Two posts carry the shelves, screen and head of a shop robot. Design the post. Heights are from the floor; fore-and-aft sizes are from its centreline.

- Foot: a 6 mm steel tab on the shelf side, with M5 threads at ±15, heights 142 and 168.
- Shelf side: M5 screws at ±15, heights 239, 515, 788 and 888, each with a 4 mm dowel 10 mm below it.
- Outer side: M5 screws on the centreline at 939, 957 and 975 for the head, and at 300, 590 and 860 for a cover.
- A light strip 10 x 1.6 mm and a diffuser 16 x 2 mm, both 610 mm long from height 268, lie flush in the shelf side.
- Cables run before and behind the post, from 26 mm off the centreline. The curved cover leaves 22 mm of depth; up to height 208 the post stands inside the base's shell and passes a slot in its roof, which leave only 17 mm from the shelf side.
- Load per post: 44 N sideways at 1,000 mm, or an estimated 80 N m fore and aft at the foot, over a door sill.
- 200 a year, indoors.

Everything on this post sits on one straight line with a constant groove, which suits an extruded section, sawn to 854 mm and then drilled, reamed and tapped in a jig. The material is aluminium 6063-T6.

The section is 48 x 16 mm, just inside the cables and the base's shell. A stepped groove takes the lights: 16.4 mm wide and 2 deep for the diffuser, then 12 mm wide down to 5.5 mm for the strip. That leaves 1.9 mm for the lamps.

The weakest place is the upper row of foot screws, where holes and groove meet. The sideways push gives 44 N x 832 mm over 1,018 mm³, or 36 MPa; the sill's moment gives about 20. The alloy yields at about 170.

The foot screws enter from outside, with their heads 1.5 mm under the face, so that an M5 x 20 reaches 5.5 mm into the tab. Threads on the centreline run into the groove and still have 10.5 mm of metal.

CAD program (CadQuery, mm):

```python
"""Upright core. Drawn at its height."""

import cadquery as cq

SIDES = (-1, 1)  # left, right; also front, rear

CLEAR = {3: 3.4, 4: 4.5, 5: 5.5, 6: 6.6, 8: 9, 10: 10.5}
SUNK_HEAD = {3: 6.72, 4: 8.96, 5: 11.2}  # ISO 10642
THIN = 2
PLATE = 3
DOWEL_D = 4
CORE_W = 48
CORE_T = 16
CORE_Z = (130, 984)
CORE_SCREW, CORE_SINK = 15, 1.5  # screws off the core's middle; the foot screws lie so far under the face
CORE_FOOT_Z, CORE_HEAD_Z, SADDLE_Z = (142, 168), (939, 957, 975), (300, 590, 860)  # screw rows; those of head frame and saddles stand in the core's middle
GROOVE_W, GROOVE_D, DIFFUSER_W = 12, 5.5, 16
SHELF_Z = (262, 535, 808)
BRACKET_DROP = 20
DOWEL_DROP = 30
BRACKET_Z = (SHELF_Z[0] - PLATE, *SHELF_Z[1:])  # the screen's foot lies between the lowest shelf and its brackets
TIE_Z = 908

FIXING_Z, DOWEL_Z = ([z - drop for z in (*BRACKET_Z, TIE_Z)] for drop in (BRACKET_DROP, DOWEL_DROP))  # rows of the brackets and the screen's ears


def core_section():
    """The extruded section: solid, with a stepped groove for the light on the inner side (y = 0)."""
    length = CORE_Z[1] - CORE_Z[0]
    foot = cq.Workplane("XY", origin=(0, 0, CORE_Z[0]))
    return (
        foot.center(0, CORE_T / 2)
        .rect(CORE_W, CORE_T)
        .extrude(length)
        .edges("|Z")
        .fillet(1)
        .cut(foot.rect(GROOVE_W, 2 * GROOVE_D).extrude(length, combine=False))
        .cut(foot.rect(DIFFUSER_W + 0.4, 2 * THIN).extrude(length, combine=False))
    )


def core_rows(heights):
    return [(s * CORE_SCREW, z) for z in heights for s in SIDES]


inner = cq.Workplane("XZ")
outer = cq.Workplane(cq.Plane(origin=(0, CORE_T, 0), xDir=(-1, 0, 0), normal=(0, 1, 0)))

core = (
    core_section()
    .copyWorkplane(inner)
    .pushPoints(core_rows(FIXING_Z))
    .hole(5)
    .copyWorkplane(inner)
    .pushPoints(core_rows(DOWEL_Z))
    .hole(DOWEL_D)
    .copyWorkplane(outer)
    .pushPoints(core_rows(CORE_FOOT_Z))
    .cskHole(CLEAR[5], SUNK_HEAD[5] + 2 * CORE_SINK, 90)
    .copyWorkplane(outer)
    .pushPoints([(0, z) for z in SADDLE_Z + CORE_HEAD_Z])
    .hole(5)
)

result = core
```
